- Fixed strip over the door of a control cabinet; it closes the front between door and roof.
- Datum: x = 0 on the door's front face, y = 0 in the cabinet's middle, z from the floor.
- The door's upper edge is at z 1,055. It swings about an upright axis and must not rub.
- The roof's underside is at z 1,107; the strip is fixed to it.
- The cabinet is 720 wide. Its front flanges lie at x 21.
- The front should look like one face with the door, which is a folded pan.
- No load but handling. Indoors, painted.
- 120 a year.

To look like part of the door, the strip is made in the same way: a shallow pan of 2 mm DC01, laser-cut and folded, with its face flush with the door's.

It is 720 wide and 49 high, from z 1,058 to the roof, which leaves a 3 mm gap over the door. Four returns run 21 mm back, as far as the cabinet's flanges, so there is no open slot behind the face. The upper return lies flat under the roof and gives the weld a long seam away from the visible front. The returns also stiffen the strip, which as a flat 49 mm band would bow when welded.

The corners are left open by small notches. The four folds then do not run into each other, and nothing has to be welded or ground there.

CAD program (CadQuery, mm):

```python
"""Cabinet header: the fixed strip over the door."""

import cadquery as cq

SHEET = 2

CABINET_HALF = 360
CABINET_X = (21, 400)
CABINET_H = 1110
DOOR_Z = (140, 1055)  # the door's lower and upper edges


def folded(plane, back, ends, t=SHEET):
    """The section of a folded sheet: a web at x = 0 with two returns that reach to back; the inside radius is t."""
    low, high = ends
    r = 2 * t  # outside radius
    return (
        plane.moveTo(back, high)
        .lineTo(r, high)
        .tangentArcPoint((-r, -r))
        .lineTo(0, low + r)
        .tangentArcPoint((r, -r))
        .lineTo(back, low)
        .lineTo(back, low + t)
        .lineTo(r, low + t)
        .tangentArcPoint((-t, t))
        .lineTo(t, high - r)
        .tangentArcPoint((t, t))
        .lineTo(back, high - t)
        .close()
    )


ROOF_T = 3
zs = (DOOR_Z[1] + 3, CABINET_H - ROOF_T)

# A sheet across x, with four returns and open corners
side_returns = folded(
    cq.Workplane("XY", origin=(0, 0, zs[0] + 2 * SHEET)),
    CABINET_X[0],
    (-CABINET_HALF, CABINET_HALF),
).extrude(zs[1] - zs[0] - 4 * SHEET)

long_returns = folded(cq.Workplane("XZ"), CABINET_X[0], zs).extrude(
    CABINET_HALF - 2 * SHEET, both=True
)

result = side_returns.union(long_returns)
```
